- Closes the rear of a rotary mower's deck in steel and carries the rubber that hangs behind the blades.
- Datum: the deck's underside, 217 mm above the ground at the lowest cut.
- Deck's rear edge: straight for 130 mm each side of the centre, then two flanks, each 503 mm long, running forward at 26.6° to side plates whose inner faces are 1,152 mm apart.
- Blade tips pass 45 mm inside the flanks.
- Cut stubs stand up to 123 mm below the datum and must pass under the steel.
- Cuttings need at least 85,000 mm² of opening above skid level, 147 mm below the datum.
- Rubber: M6 bolts 20 mm below the datum; three on each flank, at its middle and 178 mm either side; two at the tail, 89 mm off centre.
- Stones strike it; wet grass lies on it.
- Yearly need: 800.

Two demands pull apart: steel low enough to back the rubber, and room for stubs and cuttings.

The baffle is 112 mm deep, which leaves 11 mm over the tallest stub. The gap from there down to skid level is 35 mm over about 1,260 mm, or 44,000 mm², only half of what the cuttings need. Two outlets of 380 x 74 mm, open at the bottom edge, add 56,000 mm² and bring it to about 100,000 mm².

Above each outlet a 38 mm band remains. It holds the skirt bolts, with almost 15 mm of steel between hole and outlet. The outlets' upper corners have a 15 mm radius, so that no sharp notch starts a crack.

It is 3 mm mild steel, laser cut flat, bent at two lines to follow the deck's edge, then welded to the deck and both side plates and powder coated.

The part in FreeCAD (millimetres):

```python
"""Rear baffle. z = 0 is the deck's top face, 3 mm above the datum; DECK_Z and BAFFLE_Z are heights above the ground."""

import math
import FreeCAD as App
import Part
from FreeCAD import Vector

SIDES = (1, -1)  # left, right
CLEAR = {6: 6.6, 8: 9, 10: 11, 12: 13.5, 20: 20.5, 24: 24.5}  # clearance holes by bolt size
PANEL = 3
PLATE = 4
DECK_Z = 220
DECK_X = 580
SIDE_REAR = 545
DECK_TAIL = (130, 770)
SKIRT_PITCH = 178
SKIRT_EDGE = 18
BAFFLE_Z, OUTLET = 105, (380, 74)  # the rear baffle's lower edge; the cuttings leave under it and by two outlets that are open below


def both_sides(*half):
    """Points of the +x half, then their mirror images."""
    return [*half, *[(-x, y) for x, y in reversed(half)]]


FLANK = (DECK_X - DECK_TAIL[0], SIDE_REAR - DECK_TAIL[1])  # the deck's slanted rear edge
FLANK_TURN = math.atan2(-FLANK[1], FLANK[0])
SKIRT_Z = -PANEL - 2 - SKIRT_EDGE
# Skirt frames: x along the skirt, y outwards, z up
REAR_SKIRTS = [
    App.Placement(
        Vector(s * (DECK_TAIL[0] + FLANK[0] / 2), DECK_TAIL[1] + FLANK[1] / 2, SKIRT_Z),
        App.Rotation(Vector(0, 0, 1), -s * math.degrees(FLANK_TURN)),
    )
    for s in SIDES
]
TAIL_SKIRT = App.Placement(Vector(0, DECK_TAIL[1], SKIRT_Z), App.Rotation())
SKIRT_HOLES, TAIL_HOLES = [(k * SKIRT_PITCH, 0) for k in (-1, 0, 1)], both_sides((SKIRT_PITCH / 2, 0))


def fillet_bends(shape, y, radius):
    """Round the upright edges that lie at y."""
    edges = [
        e for e in shape.Edges
        if e.BoundBox.ZLength > 1 and abs(e.CenterOfMass.y - y) < 0.01
    ]
    return shape.makeFillet(radius, edges)


def bolt_holes(points, skirt):
    """Cutters for M6 clearance holes through the sheet at a skirt."""
    holes = Part.Compound([
        Part.makeCylinder(CLEAR[6] / 2, 3 * PANEL, Vector(x, -2 * PANEL, z), Vector(0, 1, 0))
        for x, z in points
    ])
    holes.Placement = skirt
    return holes


# Section of the bent sheet: outer face, then inner face
end_x = DECK_X - PLATE
end = (end_x, DECK_TAIL[1] - (end_x - DECK_TAIL[0]) * math.tan(FLANK_TURN))
inner_end = (end[0] - PANEL * math.sin(FLANK_TURN), end[1] - PANEL * math.cos(FLANK_TURN))
inner_corner = (DECK_TAIL[0] - PANEL * math.tan(FLANK_TURN / 2), DECK_TAIL[1] - PANEL)
outer = both_sides(end, DECK_TAIL)
inner = both_sides(inner_end, inner_corner)

section = [Vector(x, y, -PANEL) for x, y in outer + inner[::-1]]
baffle = Part.Face(Part.makePolygon(section + section[:1])).extrude(
    Vector(0, 0, BAFFLE_Z - DECK_Z + PANEL)
)
# Bends, with the thickness as inside radius
baffle = fillet_bends(baffle, inner_corner[1], PANEL)
baffle = fillet_bends(baffle, DECK_TAIL[1], 2 * PANEL)

# Bolt holes
baffle = baffle.cut(bolt_holes(TAIL_HOLES, TAIL_SKIRT))
for skirt in REAR_SKIRTS:
    baffle = baffle.cut(bolt_holes(SKIRT_HOLES, skirt))

# Outlets
outlet = Part.makeBox(
    OUTLET[0], 3 * PANEL, 2 * OUTLET[1],
    Vector(-OUTLET[0] / 2, -2 * PANEL, BAFFLE_Z - DECK_Z - SKIRT_Z - OUTLET[1]),
)
outlet = outlet.makeFillet(15, [e for e in outlet.Edges if e.BoundBox.YLength > PANEL])
for skirt in REAR_SKIRTS:
    cutter = Part.Compound([outlet])
    cutter.Placement = skirt
    baffle = baffle.cut(cutter)

result = baffle
Part.show(result)
```
